This part closes the right side of a robotic mower beside its blades, so that no foot or hand gets in and nothing flies out. Datum: ground under the rear axle, x forward, z up; "out" is the distance from the midplane, in mm.

The blades sweep a radius of 80 round x 160, out 0, at z 20 to 55. A fixed skirt of the chassis hangs above the opening: inner face at out 143.9, lower edge at z 82.5, from x 120 forward. It has two 3.9 mm holes at (180, 92) and (202, 92) and a window from x 140 to 150, z 84.5 to 92.5. Behind, a wheel of radius 81.5 turns about x 0, z 81.5, and its gear case reaches x 116 above z 82. A chassis web stands at out 94 up to x 124. From x 120 forward the chassis has its floor at z 77.5 and its side wall at out 120; a cross web joins wall and skirt at x 128, from z 104 up. The mower's side panel, at about out 185, closes the side from x 210 forward down to z 40, and a caster swings 50 round x 263, out 104.

Keep 30 off the ground. Worst hit: a loose 2.4 g blade at 19 m/s, 0.4 J. Wet grass, sun, 30,000 a year.

I fill the opening with a 2.5 mm plate from z 32.5 to 82.3, flush under the skirt, moulded in black PP-GF30 with a UV stabiliser, as plain PP turns brittle in the sun. It is stiff, doesn't mind water, and has ample section for a 0.4 J hit.

A tongue behind the skirt carries two bosses, and screws through the skirt's holes pull it tight from outside. A small lug on the tongue enters the window with 0.2 mm of play above and below. It sets the height and holds the guard while the screws go in.

The rear edge stays clear of wheel and gear case, and turns inward to 100 mm from the midplane. That closes the way in between wheel and blades up to z 76.5, and still leaves more than 25 mm to the blade tips. Above it lies a gap, 21 mm wide between chassis wall and tongue and 27 mm high up to the cross web, and a finger would fit through. The rib at x 128 therefore reaches up to z 98.5 and in to out 126, which leaves slits of 6 mm at most. The one at the chassis wall also gives the guard room to go up behind the skirt and then out, until the lug is in its window.

In front the plate ends at x 218 at its foot and 224 at its top, more than 5 mm clear of the caster's swing. The blades reach x 240, so from there on the side panel must stop what flies.

At the foot a 3 mm ledge runs outward to 166 mm. It stiffens the free lower edge against a kick, and three upright ribs inside do the same for the plate.

At low cuts the guard falls short: at z 20 the blades turn 12.5 mm below its edge, and a loose one can fly out underneath. Going down to the allowed 30 wouldn't cure that, and I see no other cure within the brief. So the lead engineer must choose: either the lowest cut rises from 20 to 35, which is 2.5 mm above the edge, or the edge goes down to 17.5 and the mower loses its 30 mm of ground clearance. I advise the first, and don't release the guard until this is settled. I also ask the side panel's designer to bring its lower edge down from z 40 to 32.5, or a loose blade at 35 would pass 5 mm below it, ahead of the plate. With the second choice 32.5 isn't enough: the blades still go down to z 20, so the panel's edge must go down to 17.5 too. Flat fingers or a child's toes also fit under the edge, with 86 mm from the ledge's rim to the blade tips; no edge 30 off the ground keeps them out, so the mower must carry a warning against reaching under it.

CAD program (build123d, mm):

```python
"""Right guard."""

import math
from functools import cache
from build123d import *

CUT, KEEP = Mode.SUBTRACT, Mode.INTERSECT
RIGHT = Plane.XZ  # its z runs out to the right side
DRAFT = 1.0
FINE = 0.6  # draft of ribs, bosses and bores
ROOT = 1.2
BOSS = 7.6
PILOT = 2.7
APRON_WINDOW = (140, 150, 84.5, 92.5)
GUARD = [(92, 32.5), (218, 32.5), (224, 82.3), (120, 82.3), (118, 65, 6), (98, 54, 10), (93, 44, 10)]
GUARD_Y, GUARD_THICK, GUARD_FOOT, GUARD_SCREWS = 143.8, 2.5, (92.2, 205, 166), [(180, 92), (202, 92)]
GUARD_RETURN, GUARD_INNER = [(92.6, 35, 0), (93.4, 44, 10), (98.4, 53.7, 10), (118.3, 64.7, 6), (119.6, 76.5, 0)], 100  # its rear edge turns in toward the chassis web


def tan(angle):
    return math.tan(math.radians(angle))


def oblong(x0, x1, y0, y1, radius=0):
    return [(x0, y0, radius), (x1, y0, radius), (x1, y1, radius), (x0, y1, radius)]


def loop(corners, z=0):
    """A closed wire through corners (x, y, radius)."""
    spots, edges, ends = [Vector(c[0], c[1], z) for c in corners], [], []
    for k, (spot, corner) in enumerate(zip(spots, corners)):
        back, ahead = (spots[k - 1] - spot).normalized(), (spots[(k + 1) % len(spots)] - spot).normalized()
        radius, half = corner[2] if len(corner) > 2 else 0, math.radians(back.get_angle(ahead)) / 2
        reach = radius / math.tan(half)
        ends.append((spot + back * reach, radius and spot + (back + ahead).normalized() * (radius / math.sin(half) - radius), spot + ahead * reach))
    for k, (start, middle, end) in enumerate(ends):
        edges += [Edge.make_three_point_arc(start, middle, end)] if middle else []
        edges.append(Edge.make_line(end, ends[(k + 1) % len(ends)][0]))
    return Wire(edges)


def drawn(face, z0, z1, draft, on):
    """A face that lies flat, drawn from z0 to z1 and narrowing by its draft."""
    solid = Solid.extrude_taper(face, (0, 0, abs(z1 - z0)), draft) if draft else Solid.extrude(face, (0, 0, abs(z1 - z0)))
    return on.location * Location((0, 0, z0), (180 * (z1 < z0), 0, 0)) * solid


def prism(corners, z0, z1, draft=0.0, on=Plane.XY):
    """An outline at z0 drawn to z1."""
    corners = [(x, -y if z1 < z0 else y, *rest) for x, y, *rest in corners]
    area = sum(a[0] * b[1] - a[1] * b[0] for a, b in zip(corners, corners[1:] + corners[:1]))
    return drawn(Face(loop(corners if area > 0 else corners[::-1])), z0, z1, draft, on)


def post(x, y, z0, z1, d, draft=FINE, on=Plane.XY):
    """A boss or a core pin, d across at z0, narrowing to z1."""
    base, high = Plane((x, y, z0), x_dir=(1, 0, 0), z_dir=(0, 0, z1 - z0)), abs(z1 - z0)
    return on.location * (Solid.make_cone(d / 2, d / 2 - high * tan(draft), high, base) if draft else Solid.make_cylinder(d / 2, high, base))


def rib(a, b, z0, z1, thick=2.0, on=Plane.XY):
    """A wall from a to b, thick at its root z0."""
    side = Vector(a[1] - b[1], b[0] - a[0]).normalized() * (thick / 2)
    return prism([(p[0] + k * side.X, p[1] + k * side.Y) for p, k in ((a, -1), (b, -1), (b, 1), (a, 1))], z0, z1, FINE, on)


def sharp_edges(solid, inside=True, least=45):
    """The inside corners of a solid, or its outside edges, at which the faces turn by least degrees or more."""
    meeting, found = {}, ShapeList()
    for face in solid.faces():
        for edge in face.edges():
            meeting.setdefault(edge, []).append(face)
    for edge, faces in meeting.items():
        a, b = faces[0].normal_at(edge @ 0.5), faces[-1].normal_at(edge @ 0.5)
        if a.get_angle(b) >= least and ((a.cross(b).dot(edge % 0.5) < 0) == inside):
            found.append(edge)
    return found


@cache
def make_right_guard():
    x0, x1, z0, z1 = APRON_WINDOW
    foot, top = GUARD[0][1], GUARD[2][1]
    with BuildPart() as guard:
        add(prism(oblong(80, 230, 20, 90), GUARD_Y, GUARD_Y + GUARD_THICK, on=RIGHT))
        add(prism([*GUARD_RETURN, *((x + 2.6, z - 1.4 * (r > 0), r) for x, z, r in GUARD_RETURN[::-1])], GUARD_Y + 1, GUARD_INNER, FINE, RIGHT))
        add(prism(oblong(*GUARD_FOOT[:2], foot + 0.1, foot + 3.1), GUARD_Y + 1, GUARD_FOOT[2], DRAFT, RIGHT))
        fillet(sharp_edges(guard.part), ROOT)
        add(prism(GUARD, GUARD_INNER, GUARD_FOOT[2], on=RIGHT), mode=KEEP)
        add(prism(oblong(125, 214, top - 3, 99, 1), GUARD_Y, GUARD_Y - GUARD_THICK, on=RIGHT))  # tongue behind the chassis's skirt
        add(prism(oblong((x0 + x1) / 2 - 1.2, (x0 + x1) / 2 + 1.2, z0 + 0.2, z1 - 0.2), GUARD_Y - 1, GUARD_Y + 2, on=RIGHT))  # lug in the skirt's window
        add([post(x, z, GUARD_Y - 1, GUARD_Y - 12, BOSS + 0.2, on=RIGHT) for x, z in GUARD_SCREWS])
        add([rib((x, foot + 3), (x, top - 1), GUARD_Y + 1, GUARD_Y - 8, 1.8, RIGHT) for x in (160, 190)])
        add(rib((128, foot + 3), (128, 98.5), GUARD_Y, 126, 1.8, RIGHT))  # keeps fingers out above the return; flush with the tongue, behind the skirt
        add([post(x, z, GUARD_Y - 13, GUARD_Y + 1, PILOT + 0.15, on=RIGHT) for x, z in GUARD_SCREWS], mode=CUT)
    return guard.part


result = make_right_guard()
```
